One button switches a magnifier lamp on and off, and it should be found by touch and told apart by colour. It sits in a round surround on top of the head. Heights count from the surround's inner seat. The bore above the seat is 12.6 mm, narrowing to 12.4 mm, and the surround's sloping face cuts it at 5.2 mm on one side and 7.0 mm on the other. Below the seat is a recess 16.8 mm across and 1.4 mm deep. A switch plunger, 3.5 mm thick, ends 3.5 mm above the seat, moves 0.3 mm at 1.6 N, and returns the button by itself. The button must not fall out when the head is turned over. 20,000 a year.

The switch has its own spring, so the button only has to pass on a push and stay captive. It is a single green polycarbonate moulding.

The body is 12.1 mm across at the bottom and tapers slightly, which leaves about 0.25 mm all round in the bore. It rises to 7.4 mm, so even at the high side of the sloping face it stands 0.4 mm proud, and at the low side 2.2 mm. A 1.5 mm radius softens the top edge.

A flange, 15.2 mm across and 1.2 mm thick, lies under the seat and keeps the button in. It rests 0.4 mm below the seat, so tolerances never press the switch from above.

Inside, the button is hollow, with a roof 1.6 mm thick and a skirt of about 1.5 mm, so that these two cool evenly. A 3 mm stem hangs from the roof and meets the plunger at 3.5 mm. As drawn the stem is solid and nearly twice as thick as the roof, so it is likely to leave a sink mark in the middle of the top. Before the mould is made, the stem needs a 1.6 mm core up to the underside of the roof, which leaves it a wall of 0.7 mm.

The part in CadQuery (millimetres):

```python
"""Power button."""

import cadquery as cq

BUTTON_D = 12
BUTTON_SEAT = 36
BOARD_T = 1.6
CONTROL_Z = 26.9
SWITCH_HIGH = 11
BUTTON_PLAY = 0.4


def turned(*profile):
    """The profile (r, z) revolved about z."""
    return cq.Workplane("XZ").polyline(profile).close().revolve(360, (0, 0, 0), (0, 1, 0))


PLUNGER_TOP = CONTROL_Z + BOARD_T + SWITCH_HIGH - BUTTON_SEAT  # the buttons have z = 0 on their seat

r, flange = BUTTON_D / 2, -BUTTON_PLAY
button = (
    turned((0, PLUNGER_TOP), (1.5, PLUNGER_TOP), (1.55, 5.8), (r - 1.6, 5.8), (r - 1.45, flange - 1.2), (r + 1.6, flange - 1.2), (r + 1.6, flange),
           (r + 0.05, flange), (r - 0.08, 7.4), (0, 7.4))
    .faces(">Z").edges().fillet(1.5)
)

result = button
```
